- Seals a moulded cover to the machined rim of a robot's wrist fork against dust and splashes, IP54.
- Datum: wrist centre. Rim and cover share one outline: radius 75 round the datum, radius 64 round x −160, joined by tangents. The rim is 11 mm wide.
- M4 screws pass through, 6 mm inside the outline: three at radius 69 (−90°, 0°, 90°), three at radius 58 round the second centre (90°, 180°, 270°).
- The cover's foot is a 3 mm wall with a Ø13.5 post at each screw, cored to Ø7.4 from below; tightened, it stands 1 mm off the rim. No stop sets that gap; the screws have a nylon patch that keeps them where they are left.
- It is opened for repairs, so the seal should come off in one piece. 1,200 a year.

A 3 mm plastic foot held by six screws presses lightly and unevenly, so the seal has to be soft. I choose closed-cell foam, which takes up no water, 1.5 mm thick. The 1 mm gap squeezes it by a third. Only the foam holds the cover off the rim, so a screw driven home would crush it under the post. Each screw is therefore turned three quarters of a turn past first touch, about 0.5 mm at M4's pitch of 0.7 mm, and its nylon patch holds it there.

A flat ring from sheet is work for a steel-rule die: outline and holes come in one stroke, and the tool is cheap at 1,200 a year.

The band follows the common outline and is 12 mm wide. That puts the 4.5 mm screw holes in its middle to within 0.14 mm, with at least 3.6 mm of foam on either side. Not all of that seals: inward of a screw the last 1 mm hangs past the rim, and the cored post presses only 1.2 mm against the rim at the narrowest. This is the seal's weakest place, though it is closed all round. It also covers the whole 11 mm rim. One closed ring has no joints to leak, and it lifts off in one piece.

The model, in CadQuery:

```python
"""Wrist cover gasket."""

import math
import cadquery as cq

CLEAR = {3: 3.4, 4: 4.5, 5: 5.5, 6: 6.6, 8: 9, 10: 11, 12: 13.5, 14: 15.5, 16: 18}


def polar(radius, angle, centre=(0, 0)):
    return centre[0] + radius * math.cos(math.radians(angle)), centre[1] + radius * math.sin(math.radians(angle))


J5_MOTOR_AT = (-160, 0)
CHEEK = [(0, 0, 75), (*J5_MOTOR_AT, 64)]
GASKET_WIDE = 12
GASKET_THICK = 1.5
WRIST_COVER_SCREWS = [*(polar(69, a) for a in (-90, 0, 90)), *(polar(58, a, J5_MOTOR_AT) for a in (90, 180, 270))]


def band(circles, grow=0):
    """The outline of a band drawn tight round two circles, the second on the -x side of the first."""
    (u, v, r), (p, q, s) = circles
    tangent = 180 - math.degrees(math.acos((r - s) / (u - p)))
    r, s = r + grow, s + grow
    return (
        cq.Workplane("XY")
        .moveTo(*polar(r, -tangent, (u, v)))
        .threePointArc(polar(r, 0, (u, v)), polar(r, tangent, (u, v)))
        .lineTo(*polar(s, tangent, (p, q)))
        .threePointArc(polar(s, 180, (p, q)), polar(s, -tangent, (p, q)))
        .close()
    )


screw_holes = cq.Workplane("XY").pushPoints(WRIST_COVER_SCREWS).circle(CLEAR[4] / 2).extrude(GASKET_THICK)

result = (
    band(CHEEK).extrude(GASKET_THICK)
    .cut(band(CHEEK, -GASKET_WIDE).extrude(GASKET_THICK))
    .cut(screw_holes)
)
```
